A rail cart's driven axle is made in two halves, because the lathe takes only 1,000 mm between centres. This half also carries the gear reducer. Positions are from the cart's centre line.
- Coupling half: 90 mm bore, 0 to 172, key 25 x 14 x 160.
- Reducer's hollow shaft: 90 mm bore, 200 to 510, key 25 x 14 x 280. It needs a stop at its outer end; a bought collar holds the other.
- Locknut M100 x 2: 552 to 570.
- Bearings of 100 mm bore: 602 to 648 and 850 to 896, the outer one clamped by a plate with two M12 screws, 28 mm off centre.
- Spacers, 120 mm outside, loose on the 100 mm journals: 570 to 602, between locknut and inner bearing, and 818 to 850, between hub and outer bearing.
- Seal for 120 mm between the inner bearing and the hub.
- Wheel hub: 110 mm bore, 682 to 818, pressed, key 28 x 16 x 100.
- Loads: 127 kN at the wheel, 6,000 N m peak torque, 12.5 kN from the reducer.
- 40 a year.

Everything inboard of the wheel has to slide on from the centre-line end, so the diameter grows step by step: 90 mm for coupling and reducer, 96 mm, the M100 thread, the bearing journal, then a 120 mm collar. The 96 mm neck passes inside the locknut's thread, and its shoulder at 510 mm is the reducer's stop. Beyond the collar come the hub seat and the outer journal.

The 90 mm part carries the torque. With a 9 mm keyway it is worth 81 mm, so the shear is 6,000,000/(π x 81³/16) = 57.5 MPa. The reducer's key presses with 133 kN on 255 x 5 mm, or 105 MPa. At the wheel, the outer bearing pulls with 64 kN and with 13.6 kN more from the reducer: 77.6 kN x 123 mm = 9.5 kN m, or 97 MPa through the keyway. Turned 42CrMo4 with ground seats takes these together.

The finished half is 891 mm long and fits the lathe.

The model, in CadQuery:

```python
"""Drive half axle."""

import math
import cadquery as cq

BEAM_X = 750  # wheel centre for the 1435 gauge, 43 kg/m rail
HUB_BORE = 110
HUB_L = 136
HUB_X = BEAM_X - HUB_L / 2
PRESS = 0.09  # interference on the diameter
HOUSING_OFF = 125
BEARING_D = 100
BEARING_W = 46
FLOAT = 2
SEAL_D = 120
INNER_X, OUTER_X = BEAM_X - HOUSING_OFF, BEAM_X + HOUSING_OFF
INNER_BEARING_X, OUTER_BEARING_X = INNER_X - BEARING_W / 2, OUTER_X - BEARING_W / 2 - FLOAT
SPACER_L = OUTER_BEARING_X - HUB_X - HUB_L
LOCKNUT_X = INNER_BEARING_X - SPACER_L
AXLE_START, AXLE_END = 3, OUTER_BEARING_X + BEARING_W - 2
SHAFT_D = 90
NECK_D = 96
NECK_X = 510
THREAD_X = 548
JOURNAL_D = BEARING_D + 0.02  # m6
AXLE_SCREW_R = 28
HUB_KEY, COUPLING_KEY, DRIVE_KEY = (28, 16, 100, 10), (25, 14, 160, 9), (25, 14, 280, 9)  # DIN 6885: width, height, length, depth
HUB_KEY_X = BEAM_X
COUPLING_KEY_X = 89
REDUCER_SLEEVE = 310
REDUCER_X = -(NECK_X - REDUCER_SLEEVE / 2)
PITCH = {5: 0.8, 6: 1, 8: 1.25, 10: 1.5, 12: 1.75, 20: 2.5, 25: 1.5}


def polygon(corners):
    """Sketches an outline. A corner is (x, y), (x, y, "R", radius) or (x, y, "C", chamfer)."""
    points = [corner[:2] for corner in corners]
    sketch = cq.Sketch().polygon(points + points[:1])
    for x, y, *edge in corners:
        if edge:
            sketch = sketch.reset().vertices(cq.selectors.NearestToPointSelector((x, y, 0)))
            sketch = sketch.fillet(edge[1]) if edge[0] == "R" else sketch.chamfer(edge[1])
    return sketch.reset()


def circle_of(radius, angles):
    return [(radius * math.cos(math.radians(a)), radius * math.sin(math.radians(a))) for a in angles]


def tapped_hole(points, z, size, depth):
    top = cq.Workplane("XY", origin=(0, 0, z)).pushPoints(points)
    thread = top.circle(size / 2).extrude(-depth)
    core = top.circle((size - PITCH[size]) / 2).extrude(-(depth + 3 * PITCH[size]), combine=False)
    return thread.union(core)


COLLAR_X, SEAT_END = INNER_BEARING_X + BEARING_W, HUB_X + HUB_L - 2
RELIEF_X, RELIEF_W, RELIEF_D = LOCKNUT_X + 2, 4, 96.8
WHEEL_END = [
    (BEARING_D / 2, RELIEF_X), (RELIEF_D / 2, RELIEF_X), (RELIEF_D / 2, RELIEF_X + RELIEF_W),
    (JOURNAL_D / 2, RELIEF_X + RELIEF_W), (JOURNAL_D / 2, COLLAR_X, "R", 1.5), (SEAL_D / 2, COLLAR_X, "C", 1.5), (SEAL_D / 2, HUB_X, "C", 0.5),
    ((HUB_BORE + PRESS) / 2, HUB_X, "R", 1), ((HUB_BORE + PRESS) / 2, SEAT_END, "C", 1), (JOURNAL_D / 2, SEAT_END, "R", 1),
    (JOURNAL_D / 2, AXLE_END, "C", 1.5), (0, AXLE_END)]
AXLE_SECTION = [(0, AXLE_START), (SHAFT_D / 2, AXLE_START, "C", 1.5), (SHAFT_D / 2, NECK_X, "R", 1), (NECK_D / 2, NECK_X, "C", 0.5),
                (NECK_D / 2, THREAD_X), (BEARING_D / 2, THREAD_X + (BEARING_D - NECK_D) / 2), *WHEEL_END]
CENTRE_D, AXLE_SCREWS, AXLE_THREAD = 10, circle_of(AXLE_SCREW_R, (90, 270)), 22
AXLE_KEYS = [(HUB_KEY, HUB_KEY_X, HUB_BORE), (COUPLING_KEY, COUPLING_KEY_X, SHAFT_D)]
REDUCER_KEY = (DRIVE_KEY, -REDUCER_X, SHAFT_D)


def key_seat(key, middle, diameter):
    return cq.Plane((diameter / 2 - key[3], 0, middle), (0, 0, 1), (1, 0, 0))


keys = AXLE_KEYS + [REDUCER_KEY]

axle = cq.Workplane("XZ").placeSketch(polygon(AXLE_SECTION)).revolve(360, (0, 0, 0), (0, 1, 0))

for z, direction in ((AXLE_START, 1), (AXLE_END, -1)):
    centre = cq.Solid.makeCone(
        CENTRE_D / 2, 0, CENTRE_D / 2 / math.tan(math.radians(30)), cq.Vector(0, 0, z), cq.Vector(0, 0, direction))
    axle = axle.cut(cq.Workplane(obj=centre))

for key, middle, diameter in keys:
    axle = axle.cut(cq.Workplane(key_seat(key, middle, diameter)).slot2D(key[2], key[0]).extrude(key[1]))

axle = axle.cut(tapped_hole(AXLE_SCREWS, AXLE_END, 12, AXLE_THREAD))

result = axle
```
